This part closes the front end of an electrical cabinet that is lowered as one unit over a column and then screwed to a steel deck. Sizes are from the deck's top and the cabinet's centreline, seen from the front.

- The cabinet's shell is 2 mm sheet, 426 wide inside, with its roof's underside at 928. The two upper corners have a 23 mm inside radius.
- The deck has M6 threads 90 to each side, 26 in front of the wall's face. They must be reachable when the cabinet is down.
- A recessed box for an air filter is welded on behind. Its mouth is 354 high and 174 wide, centred 201 up and 77 to the right.
- A mains gland M16 sits 55 up and 127 to the left, an air elbow M14 42 up and 172 to the left.

The hall is dry and dusty. The wall carries no more than the filter and tugs on the cord and hose. Yearly need: 200.

Since the wall carries little, it can be 2 mm DC01, as thick as the shell that it is welded to. It is laser-cut, bent once and powder-coated with the cabinet.

The plate is 425.4 wide and reaches up to 927.7, which leaves 0.3 mm to the shell at both sides and the top. At the shell's own inside size it would have no play, and would jam in a shell that is bent some tenths too narrow. With so little play it still locates the shell square. Its top corners have the shell's 23 mm inner radius. Sealant between the welds keeps the dust out.

The foot flange turns outward and reaches 46 mm in front of the face. There it covers the deck's threads, and its screws stay in reach once the cabinet stands. The two holes are 8 mm for M6 screws, so a welded cabinet can shift by 1 mm to find its threads.

The filter's opening is cut to the mouth of its box. Below it, 20 mm of flat sheet remain above the bend, and beside it 49 mm to the near edge. The gland and the elbow get round holes of 16.3 and 14.3 mm, 47 mm apart. The elbow is fitted with its mouth to the left, where its 8 mm hose runs off level, 36 mm clear of the foot flange. Pointing down, the mouth would end 18 mm above the flange, too close for the hose to bend.

The model, in CadQuery:

```python
"""Front wall."""

import cadquery as cq

CABINET_WIDE, CABINET_HIGH = 430, 930
T, ROUND, BEND = 2, 25, 2
FLANGE, SCREWS_Y, SCREW_OUT = 46, 90, 26
NICHE_Y, NICHE_Z, NICHE_WIDE, NICHE_HIGH = 77, 201, 174, 354
GLAND, AIR_INLET = (-127, 55), (-172, 42)  # the air elbow is fitted with its mouth to the left

WALL_PLAY = 0.3  # to the shell, at both sides and the top
WALL_WIDE = CABINET_WIDE - 2 * (T + WALL_PLAY)
WALL_FOOT = BEND + T  # the flat of an end wall starts this far up
WALL_TOP = CABINET_HIGH - T - WALL_PLAY
FLANGE_TOP = T + FLANGE

# The wall lies flat, with x rising from the deck and the flange at its foot.
wall = (
    cq.Workplane("XZ")
    .moveTo(WALL_TOP, 0)
    .lineTo(WALL_FOOT, 0)
    .tangentArcPoint((0, WALL_FOOT), relative=False)
    .lineTo(0, FLANGE_TOP)
    .lineTo(T, FLANGE_TOP)
    .lineTo(T, WALL_FOOT)
    .tangentArcPoint((WALL_FOOT, T), relative=False)
    .lineTo(WALL_TOP, T)
    .close()
    .extrude(WALL_WIDE / 2, both=True)
    .edges("|Z and >X")
    .fillet(ROUND - T)
)

# screw holes in the flange
screws = (
    cq.Workplane("YZ")
    .pushPoints([(side * SCREWS_Y, T + SCREW_OUT) for side in (-1, 1)])
    .circle(4)
    .extrude(T)
)
wall = wall.cut(screws)

# niche
niche = cq.Workplane("XY").center(NICHE_Z, -NICHE_Y).rect(NICHE_HIGH, NICHE_WIDE).extrude(T)
wall = wall.cut(niche)

# cable gland and air inlet
for x, y, d in [(GLAND[1], -GLAND[0], 16.3), (AIR_INLET[1], -AIR_INLET[0], 14.3)]:
    wall = wall.cut(cq.Workplane("XY").center(x, y).circle(d / 2).extrude(T))

result = wall
```
